On a shoe stretcher's M8 × 1.25 stainless rod, this part is driven along by a wheel and pushes a wooden heel block rearward with 100 N, while the shoe tips the block with 4 N·m. Take the pushing face as datum: a nylon washer, 20 mm across with a 13 mm bore and 2 mm thick, lies on it, then comes the block, which must swing freely on this part in a 12.5 mm bore, and at 34.1 mm the front face of the wheel, which has a 12 mm press bore 6 mm deep. The wheel passes on up to 1 N·m; 30,000 a year are needed, for use in damp shoes.

Torque has to pass through the block to a nut in front of it, so nut and sleeve are one piece, turned from free-cutting steel bar and nickel-plated. That steel does not gall on the stainless rod.

The head is 21 mm across and 10.5 mm long, and backs the whole washer. The sleeve is 12 mm outside, which leaves the block 0.5 mm of play, and 40.1 mm long, so that it fills the wheel's seat. It is turned 0.015 mm oversize to grip in that seat, where it carries a straight knurl.

Only 12 mm is threaded, 1.5 times the diameter. The rest is bored to 8.2 mm and clears the rod, which spares a long tapping cut. The wall is still 1.9 mm: 4 N·m on 133 mm³ gives 30 MPa.

The part in FreeCAD (millimetres):

```python
"""Collar. The origin is the face that pushes the heel block."""

import FreeCAD as App
import Part
from FreeCAD import Vector

THREAD = 8
HEEL_AT = 76
FRONT_SPOT = 1.6
REAR_SPOT = 32.5
HEEL_PLAY = 0.6
COLLAR_D = 21
COLLAR_L = 10.5
EDGE = 0.5
SLEEVE_D = 12
SLEEVE_BORE = 8.2
COLLAR_THREAD_L = 12
SEAT_L = 6
SEAT_GRIP = 0.015
HEEL_WASHER = (20, 13, 2)
HEEL_WASHER_AT = HEEL_AT + FRONT_SPOT - HEEL_WASHER[2]
COLLAR_AT, WHEEL_AT = HEEL_WASHER_AT - HEEL_PLAY, HEEL_AT + REAR_SPOT + HEEL_PLAY
SLEEVE_L = WHEEL_AT + SEAT_L - COLLAR_AT

sleeve = Part.makeCylinder((SLEEVE_D + SEAT_GRIP) / 2, SLEEVE_L)
top_edges = [e for e in sleeve.Edges if e.BoundBox.ZMin > SLEEVE_L / 2]
sleeve = sleeve.makeChamfer(EDGE, top_edges)

collar = Part.makeCylinder(COLLAR_D / 2, COLLAR_L, Vector(0, 0, -COLLAR_L))
rims = [e for e in collar.Edges if isinstance(e.Curve, Part.Circle)]
collar = collar.makeChamfer(EDGE, rims)
collar = collar.fuse(sleeve).removeSplitter()

thread_hole = Part.makeCylinder(THREAD / 2, SLEEVE_L + COLLAR_L + 2, Vector(0, 0, -COLLAR_L - 1))
sleeve_bore = Part.makeCylinder(
    SLEEVE_BORE / 2,
    SLEEVE_L + COLLAR_L - COLLAR_THREAD_L + 1,
    Vector(0, 0, COLLAR_THREAD_L - COLLAR_L),
)
collar = collar.cut(thread_hole).cut(sleeve_bore)

result = collar
Part.show(result)
```
